- Small lug that holds one screw of a safety screen's panel. A cell has 60, so 2,400 a year.
- It is fixed for good to the side of a steel post, 63.5 mm square with a 3.2 mm wall and 6 mm corner radii.
- The panel is 4.76 mm thick and stands on the post's centre line. The lug lies against one face of it.
- The screw is an M6 × 20, 18 mm from the post's side.
- Six lugs carry a panel of up to 10.4 kg, and people may lean on it.
- Indoor welding shop; it gets the post's finish.

At 2,400 a year the lug should be one saw cut and one thread. A 40 mm length of 28.6 × 19 mm flat bar does it, in S235 that welds to the post.

The bar's 19 mm side goes against the post. From the panel's face to the start of the post's corner radius there are 23 mm, so the whole lug sits on the flat and can be welded on the three sides away from the panel.

The M6 thread goes right through the 19 mm. The screw uses 15 mm of it, more than twice its diameter, and never bottoms. The hole is 3.7 mm off the bar's middle, which puts it 18 mm from the post and leaves 7.6 mm of steel beyond.

Weight is no issue: 10.4 kg on six lugs is 17 N each. Tapping is done in a jig, and coating follows welding, with a plug in each thread to keep the paint out.

The part in build123d (millimetres):

```python
"""Clip. The origin is the middle of the bar's lower end; the -X side goes against the post, and the -Y side against the panel."""

import math
from typing import NamedTuple
from build123d import *

WAYS = {"+X": ((0, 1, 0), (1, 0, 0)), "-X": ((0, -1, 0), (-1, 0, 0)), "+Y": ((-1, 0, 0), (0, 1, 0)),
        "-Y": ((1, 0, 0), (0, -1, 0)), "+Z": ((1, 0, 0), (0, 0, 1)), "-Z": ((1, 0, 0), (0, 0, -1))}
PITCH = {2.5: 0.45, 3: 0.5, 4: 0.7, 5: 0.8, 6: 1, 8: 1.25, 10: 1.5, 12: 1.75, 14: 2, 16: 2, 20: 2.5, 22: 1, 25: 1}  # coarse to M20, and fine above
TAP_DRILL = {2.5: 2.05, 3: 2.5, 4: 3.3, 5: 4.2, 6: 5, 8: 6.8, 10: 8.5, 12: 10.2, 14: 12, 16: 14, 20: 17.5, 22: 21}


class Holes(NamedTuple):
    """Round holes or seats that open toward way at the points."""
    way: str
    points: list
    d: float
    depth: float
    thread: float = 0  # length of the thread
    cbore: tuple = ()  # diameter, depth
    lead: float = 0  # chamfer or countersink at the mouth
    fit: bool = False  # H7
    through: bool = False


def facing(way, at=(0, 0, 0)):
    """way: an axis by name, or the x and z directions of a slanted plane."""
    return Plane(at, *WAYS.get(way, way))


def tapped(way, points, size, length, through=False):
    return Holes(way, points, size, length if through else length + math.ceil(2.5 * PITCH[size]), thread=length, through=through)


CLIP = (28.575, 19.05)
CLIP_H = 40
CLIP_REACH = 18
CLIP_HOLE = tapped("-Y", [Vector(CLIP_REACH - CLIP[0] / 2, -CLIP[1] / 2, CLIP_H / 2)], 6, CLIP[1], through=True)
DOWN = (Align.CENTER, Align.CENTER, Align.MAX)


def drill(*patterns):
    """Cuts hole patterns into the part that is being built."""
    for h in patterns:
        mouths = [facing(h.way, p) for p in h.points]
        steps = [(h.d, h.thread), (TAP_DRILL[h.d], h.depth)] if 0 < h.thread < h.depth else [(h.d, h.depth)]
        with Locations(*mouths):
            for d, depth in [*steps, *([h.cbore] if h.cbore else [])]:
                Cylinder(d / 2, depth, align=DOWN, mode=Mode.SUBTRACT)
            if h.lead:
                Cone(h.d / 2, h.d / 2 + h.lead, h.lead, align=DOWN, mode=Mode.SUBTRACT)


def oblong(plane, width, height, radius=0, at=(0, 0)):
    with BuildSketch(plane) as outline:
        with Locations(at):
            RectangleRounded(width, height, radius) if radius else Rectangle(width, height)
    return outline.sketch


def plate(outline, thickness, *holes):
    with BuildPart() as piece:
        extrude(outline, thickness)
        drill(*holes)
    return piece.part


result = plate(oblong(Plane.XY, *CLIP), CLIP_H, CLIP_HOLE)
```
